- Closes one end of a magnet rotor, locates the magnets endways and gives metal for balancing.
- Datum: the core's end face; 6 mm of length is free, up to a shaft collar at one end.
- Shaft seat: steel, 32.05, hot up to 100 °C.
- Magnets: surface-mounted, alternately north and south, out to 71 across.
- A glass band 0.25 thick covers the magnets, and its edge turns down over this part. A ring with bore 66.42, 3.5 wide, then clamps the edge from outside.
- Stator bore 73 all round.
- 3,000 rpm, with constant reversals.
- Two in each motor, 6,000 a year.

A steel plate would touch magnets of both signs and short their flux, so the plate is aluminium, 6061-T6. It is a plain round piece, turned from bar with bore, step and rim in one chucking.

Aluminium grows away from a steel shaft. The bore is therefore 31.97, which is 0.08 tight when cold. At 100 °C it loses 32 x 11.5e-6 x 80 = 0.03 and still grips with 0.05.

The rim is 71 across, level with the magnets, and 2 thick, so the band runs over it without a step. Behind it the plate drops to 66. With the band on it that makes 66.5, and the 66.42 ring squeezes the glass.

At 6 thick, the plate leaves solid metal between bore and step where balancing holes can be drilled.

CAD program (build123d, mm):

```python
"""End plate. Locates the magnets, and takes the balancing holes. z = 0 bears on the core."""

from build123d import *

LEAD_IN = 0.5  # chamfer on both ends of the bore and on the step's outer edge
STATOR_ID = 73
AIR_GAP = 0.75
BAND_T = 0.25
BAND_D = STATOR_ID - 2 * AIR_GAP
MAGNET_D = BAND_D - 2 * BAND_T
PLATE_T, PLATE_RIM, PLATE_STEP_D, PLATE_BORE = 6, 2, 66, 31.97  # still 0.05 tight at 100 C


def half_section(*corners):
    """Half of a round piece's section, from (radius, z) or (radius, z, corner radius)."""
    with BuildSketch(Plane.XZ) as section:
        Polygon(*[c[:2] for c in corners], align=None)
        for r, z, size in (c for c in corners if len(c) == 3):
            fillet(section.vertices().sort_by_distance((r, z, 0))[0], size)
    return section.sketch


bore, step = PLATE_BORE / 2, PLATE_STEP_D / 2
with BuildPart() as plate:
    revolve(half_section((bore + LEAD_IN, 0), (MAGNET_D / 2, 0), (MAGNET_D / 2, PLATE_RIM), (step, PLATE_RIM), (step, PLATE_T - LEAD_IN), (step - LEAD_IN, PLATE_T),
                         (bore + LEAD_IN, PLATE_T), (bore, PLATE_T - LEAD_IN), (bore, LEAD_IN)), Axis.Z)

result = plate.part
```
